Please design the mount for a small servo that drives a toothed belt in a robot arm. Two joints use it, so 400 a year.

The motor is 40 mm square with a 30 mm pilot, 2.5 high, and two 4.5 mm screw holes opposite each other on a 46 mm circle, at 45° to its sides. Its ear is 5 thick. The motor hangs through a 44 mm square opening in a casting, with its face level with the casting's seat. Around the opening are four M3 threads, 55 apart along the belt and 22 across it.

The motor must move at least 1.5 mm either way along the belt for tension and then stay put. At one joint the seat lies in a pocket 73 by 46. The pulley begins 11 mm above the motor's face and the belt 12 mm above; nothing may touch them. Belt pull is below 100 N. The joint is covered and dry.

The part must bridge a 44 mm opening, hold the motor and slide. A flat plate of 68 × 42 rests 12 mm on the casting at each end. With 1.5 mm of movement either way it needs 71 mm of the 73 mm pocket.

The motor's screws come from below through its ear, so the plate itself carries the M4 threads. At 5 mm thick it gives them about seven turns, and an M4 × 10 ends flush. That is why I use steel and not aluminium. The M3 heads on top end 8 mm above the motor's face, and the belt passes at 12.

The four slots are 3.6 wide and 6.6 long, which gives the ±1.5 mm along the belt. The centre hole is 30.2, a small clearance for the pilot that zinc plating does not close. Laser cutting makes the whole outline; only two holes are tapped.

The part in OpenSCAD (millimetres):

```openscad
// Motor plate. Carries a belt motor and slides in its slots to tension the belt.

$fn = 96;
eps = 0.01;

MOTOR_50_PILOT = 30;
MOTOR_50_HOLES = [46, 2, 45];  // circle diameter, count, start angle
MOTOR_50_SCREW = 4;

MOTOR_PLATE = [68, 42];
MOTOR_PLATE_R = 3;
MOTOR_PLATE_T = 5;
MOTOR_PLATE_SLOTS = [55, 22];  // pitch along x and y
SLOT = [6.6, 3.6];             // overall length, width

module rounded_rectangle(size, r) {
    offset(r = r)
        square([size[0] - 2 * r, size[1] - 2 * r], center = true);
}

module slot(size) {
    hull()
        for (side = [-1, 1])
            translate([side * (size[0] - size[1]) / 2, 0])
                circle(d = size[1]);
}

module bore(d, a, b) {
    translate([0, 0, a - eps])
        cylinder(d = d, h = b - a + 2 * eps);
}

module plate() {
    difference() {
        linear_extrude(height = MOTOR_PLATE_T)
            difference() {
                rounded_rectangle(MOTOR_PLATE, MOTOR_PLATE_R);
                for (x = [-1, 1], y = [-1, 1])
                    translate([x * MOTOR_PLATE_SLOTS[0] / 2, y * MOTOR_PLATE_SLOTS[1] / 2])
                        slot(SLOT);
            }
        bore(MOTOR_50_PILOT + 0.2, 0, MOTOR_PLATE_T);
        for (k = [0 : MOTOR_50_HOLES[1] - 1])
            rotate([0, 0, MOTOR_50_HOLES[2] + 360 * k / MOTOR_50_HOLES[1]])
                translate([MOTOR_50_HOLES[0] / 2, 0, 0])
                    bore(MOTOR_50_SCREW, 0, MOTOR_PLATE_T);
    }
}

plate();
```
